Inside a battery module, live bolt heads at up to 58 V lie about 11.5 mm from an earthed steel lid. An insulating layer is needed on the lid's inner face.

Measured from the middle of the lid:

- The lid's seal leaves an opening of 570 × 340 mm with 3 mm corners. The layer must stay off the seal.
- A round well for a valve bulges inward at x 238, z 83. It is 68 mm across where it leaves the lid's face.
- Two foam strips, 400 mm long and 12 mm wide, centred at x 23, press on the layer. Their outer edges lie at z ±163.
- It must not feed a fire, and must stay in place for the module's life.

A flat film is enough, because the air gap already insulates and the film only has to stop a loose wire or tool from bridging it. Flame-retardant polycarbonate 0.5 mm thick withstands far more than 58 V, and is stiff enough to lay on the lid in one piece. Acrylic adhesive over its whole lid side holds it there, as the foam strips press only along its long edges.

The outline is 566 × 336 mm, which keeps 2 mm from the seal on every side and still backs both foam strips to their outer edges.

One hole of 72 mm clears the root of the valve's well by 2 mm all round. Toward the near end it leaves a web of 283 − 238 − 36 = 9 mm, so the film remains a closed frame and does not flap there. The corners are rounded to 5 mm.

With no bends or formed features, a steel-rule die cuts outline and hole in one stroke.

The part in CadQuery (millimetres):

```python
"""Lid liner. The origin is the lid's middle; y runs down, so the valve's z 83 is y -83 here. The face on z = 0.5 is bonded to the lid."""

import cadquery as cq

HEIGHT = 380
MID = HEIGHT / 2
BOX_W = 610
LID_T = 2
RIM_W = 20
FILM = 0.5  # insulating liners
RELIEF_AT, RELIEF_WELL, RELIEF_SUNK = (238, 273), 56, 6  # a valve for the cells' vent gas, sunk in the lid: x, z
length = BOX_W - 2 * RIM_W - 4
width = HEIGHT - 2 * RIM_W - 4
t = FILM
r = 5
holes = [(RELIEF_AT[0], MID - RELIEF_AT[1], RELIEF_WELL + 2 * (RELIEF_SUNK + LID_T))]

blank = (
    cq.Workplane("XY")
    .box(length, width, t, centered=(True, True, False))
    .edges("|Z")
    .fillet(r)
)
for x, y, d in holes:
    blank = blank.faces(">Z").workplane(origin=(x, y, t)).hole(d)

result = blank
```
